Two angular-contact ball bearings carry the spindle of an antenna positioner. This part keeps their outer rings apart and carries the preload between them.

Both bearings are 30 × 62 × 16 mm and slide in one 62 mm bore of an aluminium block. Measured from the upper face of the lower bearing, the upper one begins at 23 mm. Between them runs the 30 mm spindle. The inner rings, balls and cages turn within a diameter of 52.4 mm, and nothing may touch them.

A locknut on the spindle draws the bearings toward each other; allow 4 kN, with the tilting load of a jammed antenna included. The part goes onto the spindle by hand after the upper bearing; the lower bearing and the locknut follow, and the whole then slides into the bore from above. It must come out again for service. It sits behind a seal, indoors. One a unit, 40 units a year.

A plain ring, 23 mm long, does it. Its outside is 61.8 mm, so it enters the 62 mm bore with 0.1 mm to spare all round, yet cannot shift far enough sideways there to touch the turning parts. Line it up with the outer rings by a straightedge before the locknut is tightened, or it will catch on the bore's edge. The ring's own bore is 54 mm, 0.8 mm clear of the turning parts on each side.

That leaves a wall of 3.9 mm. Its 0.5 mm chamfers and the bearings' own 1 mm corners leave a band from 55 to 60 mm in diameter bearing on the outer rings. Its area is 450 mm², so 4 kN presses it with only 8.9 MPa, and strength doesn't choose the material.

I take 6061-T6 because it expands with the block around it. It also comes as tube, which leaves little to turn away.

The end faces matter most, since any tilt between them cocks a bearing. Both are turned flat, and their edges are lightly chamfered so that no burr holds the rings apart.

The part in FreeCAD (millimetres):

```python
"""Bearing spacer."""

import FreeCAD as App
import Part
from FreeCAD import Vector

lead_in = 0.5
shim_t = 0.5  # nominal thickness of a shim above the upper bearing; it cancels out of the spacer's length
big_bearing = (30, 62, 16)
arm_top = 75
lower_bearing_z, arm_cap_spigot = 17, 3 - shim_t
upper_bearing_end = arm_top - arm_cap_spigot - shim_t
upper_bearing_z = upper_bearing_end - big_bearing[2]
arm_spacer_l = upper_bearing_z - lower_bearing_z - big_bearing[2]
arm_spacer_outside, arm_spacer_inside = [(big_bearing[1] - 0.2, 0, arm_spacer_l)], [(54, 0, arm_spacer_l)]


def profile(steps, inside=False):
    """(radius, z) along a turned face given as (diameter, from, to), every outer corner chamfered."""
    way, points = -1 if inside else 1, []
    for k, (d, z0, z1) in enumerate(steps):
        drops = [way * (d - steps[j][0]) / 2 if 0 <= j < len(steps) else 2 * lead_in for j in (k - 1, k + 1)]
        a, b = [min(lead_in, drop / 2, (z1 - z0) / 3) if drop > 0 else 0 for drop in drops]
        points += [(d / 2 - way * a, z0), (d / 2, z0 + a)] if a else [(d / 2, z0)]
        points += [(d / 2, z1 - b), (d / 2 - way * b, z1)] if b else [(d / 2, z1)]
    return points


def half_section(outside, inside):
    points = [Vector(r, 0, z) for r, z in profile(outside) + profile(inside, True)[::-1]]
    return Part.Face(Part.makePolygon(points + points[:1]))


outside = arm_spacer_outside
inside = arm_spacer_inside

result = half_section(outside, inside).revolve(Vector(0, 0, 0), Vector(0, 0, 1), 360)
Part.show(result)
```
